Every tool on our robot bolts to this piece, so its front must follow ISO 9409-1-50-7-M6: 63 h8 outside, 31.5 H7 bore, seven M6 and one 6 H7 hole on a 50 mm circle.

Behind it is the last gearbox. Its output is a disc 44 mm across with six M5 threads, 10 deep, on a 21 mm circle, and a 4 mm dowel at radius 18.5, midway between two of the threads, that stands 4 mm proud. The tool face must lie 16 mm in front of that disc. The gearbox's fixed housing ends 2 mm behind the disc's face.

The load is 16 kg, 150 mm ahead and 120 mm off the axis. With acceleration it bends the joint with 120 N m; the drive twists it with up to 70 N m. Tools are changed often, in coolant mist. 1,500 a year.

The front is given by the standard. My part is the joint behind it. Tool screws go in and out often, so the threads are in steel. I use C45, turned and drilled, then blackened and oiled against the mist.

The 31.5 mm bore is sunk 11 mm, which leaves a 5 mm floor. Six M5 screws pass through it, and their heads lie inside the bore with 1 mm to spare at its wall and 6 mm below the tool face. M5×14 screws of grade 12.9 reach 9 mm into the gearbox.

At about 10 kN each and friction of 0.15, they hold 6 × 10 × 0.15 × 10.5 = 95 N m, above the drive's 70. Screws of grade 8.8 give only about 7 kN and would slip at 66. The seat and the disc are wiped free of oil with solvent before they meet: oil can bring the friction down to 0.1, and then even the 12.9 screws would slip at 63. Bending adds about 1.2 kN to the worst screw.

A 44 mm recess, 1.5 mm deep, centres the flange on the disc and stays 0.5 mm clear of the fixed housing. The dowel only sets the angle, so its hole is 4.03 mm and does not fight the recess. The M6 threads are 10 mm deep and end blind.

The part in FreeCAD (millimetres):

```python
"""Tool flange. z runs along the axis toward the tool, from the wrist centre: the gearbox disc's face lies at z = 142, the tool face at 158."""

import math
import FreeCAD as App
import Part
from FreeCAD import Vector

FLANGE_OUT = 158  # the tool flange from the wrist centre
PITCH = {3: 0.5, 4: 0.7, 5: 0.8, 6: 1, 8: 1.25, 10: 1.5, 12: 1.75, 14: 1.5, 16: 2, 20: 2.5}  # M14 is a fine thread
TAP_DRILL = {3: 2.5, 4: 3.3, 5: 4.2, 6: 5, 8: 6.8, 10: 8.5, 12: 10.2, 14: 12.5, 16: 14, 20: 17.5}
CLEAR = {3: 3.4, 4: 4.5, 5: 5.5, 6: 6.6, 8: 9, 10: 11, 12: 13.5, 16: 17.5, 20: 22}
LEAD_IN = 0.5  # chamfer at the mouth of a seat and on the end of a spigot
PLAY = 0.03  # a spigot or a sliding shaft end under its H7 bore
PIN_PLAY = 0.03  # an oversize reamer's, where a dowel clocks a piece that a spigot centres


def polar(r, degrees):
    return r * math.cos(math.radians(degrees)), r * math.sin(math.radians(degrees))


def ring(pcd, count, first=0):
    return [polar(pcd / 2, first + 360 * k / count) for k in range(count)]


def turned(profile):
    """Revolves corners (radius, height) about the z axis."""
    points = [Vector(r, 0, z) for r, z in profile]
    face = Part.Face(Part.makePolygon(points + points[:1]))
    return face.revolve(Vector(0, 0, 0), Vector(0, 0, 1), 360)


def steps(*rows):
    """Corners of a turned outline from rows (diameter, from, to), with a lead-in at both ends and on each rising or falling edge."""
    corners = []
    for k, (d, z0, z1) in enumerate(rows):
        before, after = rows[k - 1][0] if k else 0, rows[k + 1][0] if k + 1 < len(rows) else 0
        corners += [(d / 2 - LEAD_IN, z0), (d / 2, z0 + LEAD_IN)] if d - before > 3 else [(d / 2, z0)]
        corners += [(d / 2, z1 - LEAD_IN), (d / 2 - LEAD_IN, z1)] if d - after > 3 else [(d / 2, z1)]
    return corners


def bores(*rows):
    """The same for a stepped bore, with a lead-in at both mouths."""
    corners = [(d / 2, z) for d, z0, z1 in rows for z in (z0, z1)]
    (r0, z0), (r1, z1) = corners[0], corners[-1]
    first = [(r0 + LEAD_IN, z0), (r0, z0 + LEAD_IN)] if r0 > 4 else [(r0, z0)]
    last = [(r1, z1 - LEAD_IN), (r1 + LEAD_IN, z1)] if r1 > 4 else [(r1, z1)]
    return first + corners[1:-1] + last


def hole_profile(d, depth, kind):
    r, point = d / 2, 1 / math.tan(math.radians(59))
    if kind == "tap":
        core, deep = TAP_DRILL[d] / 2, depth + 2 * PITCH[d]
        return [(0, 0), (r, 0), (r, -depth), (core, -depth), (core, -deep), (0, -deep - core * point)]
    if kind == "ream":
        return [(0, 0), (r, 0), (r, -depth), (r - 0.1, -depth), (r - 0.1, -depth - 1), (0, -depth - 1 - (r - 0.1) * point)]
    return [(0, 0), (r, 0), (r, -depth), (0, -depth - r * point)]


def drill(shape, *patterns):
    tools = []
    for on, spots, d, depth, kind in patterns:
        tool = turned(hole_profile(d, depth, kind))
        for x, y in spots:
            tools.append(tool.transformed((on * App.Placement(Vector(x, y, 0), App.Rotation())).toMatrix()))
    return shape.cut(tools)


def from_above(z):
    return App.Placement(Vector(0, 0, z), App.Rotation())


PLANET_OUTPUT_D = 44
PLANET_OUT = 14
PLANET_PIN = [polar(18.5, 30)]
PLANET_OUTPUT_TAPS = ring(21, 6)
UNDER = App.Rotation(Vector(1, 0, 0), 180)


def from_below(spots):
    return [(x, -y) for x, y in spots]


SWING_NOSE = 128
FLANGE_D, FLANGE_BORE, FLANGE_PCD = 63, 31.5, 50
FLANGE_SEAT, FLANGE_FLOOR = SWING_NOSE + PLANET_OUT, FLANGE_OUT - 11
FLANGE_OUTSIDE = steps((FLANGE_D - PLAY, FLANGE_SEAT - 1.5, FLANGE_OUT))
FLANGE_INSIDE = bores((PLANET_OUTPUT_D, FLANGE_SEAT - 1.5, FLANGE_SEAT), (11, FLANGE_SEAT, FLANGE_FLOOR), (FLANGE_BORE, FLANGE_FLOOR, FLANGE_OUT))
FLANGE_HOLES = [
    (from_above(FLANGE_OUT), ring(FLANGE_PCD, 8)[1:], 6, 10, "tap"),  # tool screws
    (from_above(FLANGE_OUT), ring(FLANGE_PCD, 1), 6, 6, "ream"),  # tool pin
    (from_above(FLANGE_FLOOR), PLANET_OUTPUT_TAPS, CLEAR[5], 5.5, "drill"),  # output screws
]
FLANGE_PIN_HOLE = (App.Placement(Vector(0, 0, FLANGE_SEAT), UNDER), from_below(PLANET_PIN), 4 + PIN_PLAY, 4.5, "pin")  # output's dowel

flange = turned(FLANGE_OUTSIDE + FLANGE_INSIDE[::-1])
flange = drill(flange, *FLANGE_HOLES, FLANGE_PIN_HOLE)

result = flange
Part.show(result)
```
